On each side of the stair climber a rocker with two small wheels swings on an axle, and something on it must limit the swing. That is this part. It stands on the rocker's inner face, 32 mm from the axle. The side wall is 3 mm thick and begins 11 mm from that face. It will have a curved slot, 0.5 mm wider than whatever you choose, and the slot's ends are the stops. Behind the wall there is 1.5 mm of room before the track wheels. A 2 mm spring wire in the 11 mm gap, 0.85 mm clear of the rocker's face, also pulls on the part.

Design case: a castor 96 mm from the axle carries one side's 925 N alone while the rocker is at its stop. Expect grit and water. Two per machine, 600 a year.

The stop force follows from the levers: 925 N × 96 / 32 = 2.8 kN. It acts in the middle of the side wall, 12.5 mm from the rocker's face, so the root sees 35 N m.

A plain round peg does the job, and its diameter is the only real decision. At 12 mm the root has 170 mm³ and 206 MPa. At 10 mm it would have 98 mm³ and about 355 MPa, the yield of S355. I take 12 mm in S355, which also welds well to the rocker.

The length is 15 mm: 11 for the gap, 3 for the wall and 1 beyond it, so the whole thickness of the wall bears on the peg. That leaves 0.5 mm behind. A fillet weld with 3 mm legs holds the peg at its root, and a straight spring leg, 0.85 to 2.85 mm from the rocker's face, would lie on it. I therefore ask the spring's designer to crank that leg 3 mm toward the side wall, between the coil and the peg. The wire then runs 3.85 to 5.85 mm from the rocker's face and bears on the bare round, 0.85 mm clear of the weld. The peg itself needs nothing more for this; with a straight leg the wire would rub on the bead. The bar is faced and chamfered 0.5 mm at both ends, and zinc-plated after welding.

The model, in CadQuery:

```python
"""Rocker peg."""

import cadquery as cq

LEAD_IN = 0.5
PEG_D = 12
PEG_L = 15


def make_rocker_peg():
    return (
        cq.Workplane("XY")
        .circle(PEG_D / 2)
        .extrude(PEG_L)
        .faces("<Z or >Z")
        .edges()
        .chamfer(LEAD_IN)
    )


result = make_rocker_peg()
```
